Floor and mounting of a guitar pickup; 100,000 a year. Datum: centre of the floor's top face, x lengthwise, z up.

- Carries a clamped stack of coils and bars. The coils' undersides are at z = 3.
- Hangs on two M3 screws at x = ±39, y = 0. Their springs press on it at z = −4.5.
- Six M3 x 0.5 steel pole screws at x = ±5, ±15, ±25, y = 9.25 thread into it and are grounded by it.
- Four 2.2 mm screws enter from below at x = ±20, y = ±9.25; heads 4.2 mm.
- A cover, 69 x 37.8 mm inside, reaches down to z = −2.2 and is soldered to it midway along both long sides.
- A 3 mm lead lies at y = 14.5 and leaves downward near one corner.
- Hot wax must get in from below.
- Must not short the magnet lying on it.
- Load: 100 N on the cover, up to 95 N at one foot.
- Room: 94 mm long at the feet; nothing below z = −8.5.

The plate must be non-magnetic, solderable and springy, which points to brass. Half-hard C260 strip, 0.8 mm thick, runs through a progressive die.

Sheet this thin holds under two pitches of M3. All eight threaded holes therefore get a 1 mm extruded collar, for 1.8 mm in all, with a 0.3 mm rounded mouth.

The legs taper from 18 to 13 mm. With 95 N on one foot, the leg's root, 7.3 mm from the screw, sees 95 × 7.3 / (18 × 0.8²/6) = 361 MPa. That is about the strip's yield, so this case needs a test.

Both long edges turn up over 48 mm. They stand 0.2 mm from the cover's walls, and the groove at their bend takes the solder. Their tops are 2.7 mm above the floor, clear of the coils. Slots beside legs and edges let the bends form without tearing.

Each corner has a 5 mm hole, wide enough for the lead to slant through without a kink. The unused ones, and a row of 3.4 mm holes, admit wax.

CAD program (FreeCAD, mm):

```python
"""Baseplate. Here z = 0 is the floor's underside, 0.8 mm below the brief's datum."""

import FreeCAD as App
import Part
from FreeCAD import Vector

POLES, PITCH = 6, 10
SPAN = (POLES - 1) * PITCH
POLE_X = [i * PITCH - SPAN / 2 for i in range(POLES)]
ROW_Y = 9.25                                    # screws behind the middle, slugs in front
FIX_X = [-2 * PITCH, 2 * PITCH]                 # bobbin screws, between the outer poles
COVER_W = 38.8
COVER_T = 0.5
THREAD = 3
BAR_T = 3                                       # magnet, keeper and spacer are equally thick
BOBBIN_H = 10
PLATE_T, BEND_R = 0.8, 0.8
MOUNT_SPAN, MOUNT_THREAD, MOUTH_R = 78, 3, 0.3
FOOT_SPAN, FOOT_W, FOOT_R = 84.2, 13, 3.5
HEIGHT = 18.8                                   # top of the cover to the underside of the feet
COLLAR_H = 1                                    # tapped collars, for the height screws and for the pole screws, which they ground
LEG_W = 18                                      # at the root; it tapers to the foot
PLATE_L, PLATE_W, PLATE_R = 68.6, 37.2, 3
EDGE_L, EDGE_H = 48, 3.5                        # upturned long edges
EDGE_Y = COVER_W / 2 - COVER_T - 0.2            # their outer faces stand clear of the cover's walls
RELIEF_W, RELIEF_PAST = 1.2, 1
POLE_HOLE, FIX_HOLE = 3.4, 2.6
CABLE_HOLE, CABLE_X, CABLE_Y = 5, 29.5, 14.5    # wide, so that the lead slants through without a kink
LEG_BEND_X = PLATE_L / 2 - PLATE_T - BEND_R
EDGE_BEND_Y = EDGE_Y - PLATE_T - BEND_R
TOP_Z = COLLAR_H + HEIGHT
BOBBIN_Z = TOP_Z - COVER_T - BOBBIN_H
BAR_Z = BOBBIN_Z - BAR_T
PLATE_Z = BAR_Z - PLATE_T
LEG_DROP = PLATE_Z - COLLAR_H

ORIGIN = Vector(0, 0, 0)
X, Y, Z = Vector(1, 0, 0), Vector(0, 1, 0), Vector(0, 0, 1)


def block(length, width, x, y):
    """Box as thick as the plate, centred on x, y."""
    return Part.makeBox(length, width, PLATE_T, Vector(x - length / 2, y - width / 2, 0))


def slot(length, width, x, y, angle=0):
    """Round-ended slot as thick as the plate, centred on x, y."""
    r = width / 2
    a = length / 2 - r
    wire = Part.Wire([
        Part.LineSegment(Vector(-a, -r, 0), Vector(a, -r, 0)).toShape(),
        Part.Arc(Vector(a, -r, 0), Vector(a + r, 0, 0), Vector(a, r, 0)).toShape(),
        Part.LineSegment(Vector(a, r, 0), Vector(-a, r, 0)).toShape(),
        Part.Arc(Vector(-a, r, 0), Vector(-a - r, 0, 0), Vector(-a, -r, 0)).toShape(),
    ])
    solid = Part.Face(wire).extrude(Z * PLATE_T)
    return solid.rotated(ORIGIN, Z, angle).translated(Vector(x, y, 0))


def prism(points, direction):
    """Polygon through the points, extruded."""
    return Part.Face(Part.makePolygon(points + points[:1])).extrude(direction)


def fillet_at(shape, radius, centres):
    """Fillet the edges that have their centres at these points."""
    edges = [
        e for e in shape.Edges
        if any(e.CenterOfMass.distanceToPoint(c) < 1e-3 for c in centres)
    ]
    return shape.makeFillet(radius, edges)


corners = [(i, j) for i in (-1, 1) for j in (-1, 1)]

plate = fillet_at(
    block(PLATE_L, PLATE_W, 0, 0),
    PLATE_R,
    [Vector(i * PLATE_L / 2, j * PLATE_W / 2, PLATE_T / 2) for i, j in corners],
)
cuts = []
for side in (-1, 1):
    cuts.append(block(PLATE_L - 2 * LEG_BEND_X, LEG_W, side * PLATE_L / 2, 0))
    cuts.append(block(EDGE_L, PLATE_W - 2 * EDGE_BEND_Y, 0, side * PLATE_W / 2))
for i, j in corners:
    cuts.append(slot(PLATE_L - 2 * (LEG_BEND_X - RELIEF_PAST), RELIEF_W,
                     i * PLATE_L / 2, j * (LEG_W + RELIEF_W) / 2))
    cuts.append(slot(PLATE_W - 2 * (EDGE_BEND_Y - RELIEF_PAST), RELIEF_W,
                     i * (EDGE_L + RELIEF_W) / 2, j * PLATE_W / 2, 90))
for x in POLE_X:
    cuts.append(Part.makeCylinder(POLE_HOLE / 2, PLATE_T, Vector(x, -ROW_Y, 0)))
for x in FIX_X:
    for y in (-ROW_Y, ROW_Y):
        cuts.append(Part.makeCylinder(FIX_HOLE / 2, PLATE_T, Vector(x, y, 0)))
for i, j in corners:
    cuts.append(Part.makeCylinder(CABLE_HOLE / 2, PLATE_T, Vector(i * CABLE_X, j * CABLE_Y, 0)))
plate = plate.cut(cuts)

# leg and foot
leg_x = PLATE_L / 2
foot_bend_z = PLATE_T + BEND_R - LEG_DROP
leg = prism(
    [
        Vector(x, -LEG_W / 2, z)
        for x, z in (
            (LEG_BEND_X - 1, 0),
            (leg_x - PLATE_T, 0),
            (leg_x - PLATE_T, -LEG_DROP),
            (FOOT_SPAN / 2, -LEG_DROP),
            (FOOT_SPAN / 2, PLATE_T - LEG_DROP),
            (leg_x, PLATE_T - LEG_DROP),
            (leg_x, PLATE_T),
            (LEG_BEND_X - 1, PLATE_T),
        )
    ],
    Y * LEG_W,
)
leg = fillet_at(leg, BEND_R, [Vector(leg_x - PLATE_T, 0, 0), Vector(leg_x, 0, PLATE_T - LEG_DROP)])
leg = fillet_at(leg, BEND_R + PLATE_T, [Vector(leg_x - PLATE_T, 0, -LEG_DROP), Vector(leg_x, 0, PLATE_T)])

# the legs' taper
taper = prism(
    [
        Vector(0, LEG_W / 2, -BEND_R),
        Vector(0, FOOT_W / 2, foot_bend_z),
        Vector(0, FOOT_W / 2, -LEG_DROP),
        Vector(0, LEG_W / 2, -LEG_DROP),
    ],
    X * (FOOT_SPAN / 2),
)
leg = leg.cut(taper).cut(taper.mirror(ORIGIN, Y)).removeSplitter()
leg = fillet_at(
    leg,
    FOOT_R,
    [Vector(FOOT_SPAN / 2, side * FOOT_W / 2, PLATE_T / 2 - LEG_DROP) for side in (-1, 1)],
)

# upturned edge
edge = prism(
    [
        Vector(-EDGE_L / 2, y, z)
        for y, z in (
            (EDGE_BEND_Y - 1, 0),
            (EDGE_Y, 0),
            (EDGE_Y, EDGE_H),
            (EDGE_Y - PLATE_T, EDGE_H),
            (EDGE_Y - PLATE_T, PLATE_T),
            (EDGE_BEND_Y - 1, PLATE_T),
        )
    ],
    X * EDGE_L,
)
edge = fillet_at(edge, BEND_R, [Vector(0, EDGE_Y - PLATE_T, PLATE_T)])
edge = fillet_at(edge, BEND_R + PLATE_T, [Vector(0, EDGE_Y, 0)])

plate = plate.fuse([leg, leg.mirror(ORIGIN, X), edge, edge.mirror(ORIGIN, Y)]).removeSplitter()

for d, z, places in (
    (MOUNT_THREAD, -LEG_DROP, [(side * MOUNT_SPAN / 2, 0) for side in (-1, 1)]),
    (THREAD, 0, [(x, ROW_Y) for x in POLE_X]),
):
    bases = [Vector(x, y, z - COLLAR_H) for x, y in places]
    collars = [Part.makeCylinder((d + PLATE_T) / 2, COLLAR_H, base) for base in bases]
    holes = [Part.makeCylinder(d / 2, COLLAR_H + PLATE_T, base) for base in bases]
    plate = plate.fuse(collars).removeSplitter().cut(holes).removeSplitter()
    plate = fillet_at(plate, MOUTH_R, [Vector(x, y, z + PLATE_T) for x, y in places])

result = plate
Part.show(result)
```
